This part fixes where a swivel unit's piston stops, adjustable from outside by 0.71 mm either way. Distances are inward from the cover's outer face.

The cover has an M18 × 1 thread to 6.5 mm, then a 25 mm bore that continues into the piston's bore. The piston must land at 26.4 mm; its flat face reaches from 16.4 to 23.5 mm diameter, and air at 6.5 bar has to lift it off again. Both pistons together press with 640 N.

A damper screw, M12 × 1, works inside. Its sealed 12.9 mm head lies from 3 to 9 mm; it moves 6 mm out and 1.5 mm in, where a 14 × 1 mm bore circlip must stop it. Outside, an M18 × 1 nut 11.5 mm high locks against the cover, and a 14 mm hexagon nut locks the screw. Each nut must come off without disturbing this part. No air may leak. 3,000 a year, two a unit.

The end angle depends on this face not wearing, so the sleeve is turned from 42CrMo4, its stop face induction-hardened, and blackened.

A 24.9 mm head with an O-ring seals in the cover's bore. It starts 7.5 mm in, so it has 1 mm of room for the 0.71 mm of trim, and it is too wide for air to blow the sleeve out. From it a nose, 23 mm outside and 18 mm inside, reaches to 26.4 mm and lies wholly on the piston's flat.

With the piston on the nose, air could reach only part of its face. A 4 mm cross hole lets it inside.

The bore is 13 mm for the screw's seal, then 14 mm with a 14.6 mm groove for the circlip; the O-ring clears that wider part.

Outside is a 15 mm hexagon. Its corners are turned to 16.6 mm, less than the 16.9 mm core of the M18 nut, so the nut passes over it.

CAD program (CadQuery, mm):

```python
"""Stop sleeve. The cover's outer face is at z = 0 and z points outward, so distances into the cover are negative."""

import math
import cadquery as cq

BODY_L = 127
COVER_T = 11.5
BORE_D = 25
LEAD_IN, EDGE, THREAD_CHAMFER = 0.5, 0.2, 0.7
GROOVE_W = 2
GROOVE_H = 1.2
MODULE = 1.5
TEETH = 18
SWING = 90
PITCH_R = MODULE * TEETH / 2
MM_PER_DEGREE = math.radians(PITCH_R)
STROKE = SWING * MM_PER_DEGREE  # 21.2 mm, 42 cm3 of air a double swing
PISTON_L = 76
DAMPER_STROKE = 12
DAMPING = 10
DAMPING_MOST = DAMPER_STROKE - 0.5  # here the stroke screw meets its circlip, so the damper never bottoms
STOP_Z = PISTON_L / 2 + STROKE / 2 - BODY_L / 2 - COVER_T
SLEEVE_M, SLEEVE_AF, SLEEVE_HEX_Z, SLEEVE_END = 18, 15, 14.3, 19.5
SLEEVE_HEAD_D, SLEEVE_HEAD_Z0, SLEEVE_HEAD_Z1 = 24.9, -11, -7.5  # 1 mm clear of the cover: 0.7 mm trims 3 degrees
SLEEVE_RING_Z = (SLEEVE_HEAD_Z0 + SLEEVE_HEAD_Z1) / 2
SLEEVE_RELIEF_D, SLEEVE_RELIEF_W = 16.6, 1.6
NOSE_D, NOSE_BORE_D, NOSE_BORE_Z, VENT_D, VENT_Z = 23, 18, -13, 4, -19  # the long nose makes the swing 90 degrees
SLEEVE_BORE_D, SLEEVE_BORE_Z = 13, 3
STROKE_M = 12
STROKE_HEAD_Z0 = -9
CLIP_BORE_D, CLIP_T, CLIP_GROOVE_D, CLIP_GROOVE_W = 14, 1, 14.6, 1.1  # DIN 472 14 x 1; the screw's O-ring clears this bore
CLIP_Z = STROKE_HEAD_Z0 - (DAMPING_MOST - DAMPING) - CLIP_T
CLIP_BORE_Z = CLIP_Z + CLIP_GROOVE_W + LEAD_IN


def tan(degrees):
    return math.tan(math.radians(degrees))


def half_section(points):
    """Half the section of a round piece, from (diameter, z)."""
    return cq.Workplane("XZ").polyline([(d / 2, z) for d, z in points]).close()


def flats(across_flats, z, height):
    """What a mill takes off round a hexagon."""
    return (
        cq.Workplane("XY", origin=(0, 0, z))
        .circle(across_flats)
        .polygon(6, across_flats / math.cos(math.radians(30)))
        .extrude(height)
    )


def hex_crown(across_flats, corner_d):
    """The height of the 30 degree chamfer on a hexagon's corners."""
    return (corner_d - across_flats) / 2 * tan(30)


def ring_groove(bore, z):
    """The groove of an O-ring that seals in this bore."""
    return (
        cq.Workplane("XY", origin=(0, 0, z - GROOVE_W / 2))
        .circle(bore / 2)
        .circle(bore / 2 - GROOVE_H)
        .extrude(GROOVE_W)
    )


c, e, relief, t = LEAD_IN, EDGE, SLEEVE_HEAD_Z1 + SLEEVE_RELIEF_W, THREAD_CHAMFER
corners = SLEEVE_M - 2 * t
sleeve = half_section([
    (NOSE_BORE_D + 2 * e, STOP_Z), (NOSE_D - 2 * c, STOP_Z), (NOSE_D, STOP_Z + c), (NOSE_D, SLEEVE_HEAD_Z0),
    (SLEEVE_HEAD_D - 2 * e, SLEEVE_HEAD_Z0), (SLEEVE_HEAD_D, SLEEVE_HEAD_Z0 + e), (SLEEVE_HEAD_D, SLEEVE_HEAD_Z1 - e),
    (SLEEVE_HEAD_D - 2 * e, SLEEVE_HEAD_Z1), (SLEEVE_RELIEF_D, SLEEVE_HEAD_Z1), (SLEEVE_RELIEF_D, relief), (SLEEVE_M, relief),
    (SLEEVE_M, SLEEVE_HEX_Z - t), (corners, SLEEVE_HEX_Z), (corners, SLEEVE_END - hex_crown(SLEEVE_AF - c, corners)),
    (SLEEVE_AF - c, SLEEVE_END), (STROKE_M + 2 * e, SLEEVE_END), (STROKE_M, SLEEVE_END - e), (STROKE_M, SLEEVE_BORE_Z + c),
    (SLEEVE_BORE_D, SLEEVE_BORE_Z), (SLEEVE_BORE_D, CLIP_BORE_Z + 2 * c), (CLIP_BORE_D, CLIP_BORE_Z), (CLIP_BORE_D, NOSE_BORE_Z + e),
    (CLIP_BORE_D + 2 * e, NOSE_BORE_Z), (NOSE_BORE_D, NOSE_BORE_Z), (NOSE_BORE_D, STOP_Z + e),
]).revolve(360, (0, 0), (0, 1))

clip_groove = cq.Workplane("XY", origin=(0, 0, CLIP_Z)).circle(CLIP_GROOVE_D / 2).extrude(CLIP_GROOVE_W)
# lets the air reach the whole piston face while it rests on the nose
vent = cq.Workplane("XZ", origin=(0, 0, VENT_Z)).circle(VENT_D / 2).extrude(BORE_D / 2, both=True)

result = (
    sleeve
    .cut(clip_groove)
    .cut(ring_groove(BORE_D, SLEEVE_RING_Z))
    .cut(flats(SLEEVE_AF, SLEEVE_HEX_Z, SLEEVE_END - SLEEVE_HEX_Z))
    .cut(vent)
)
```
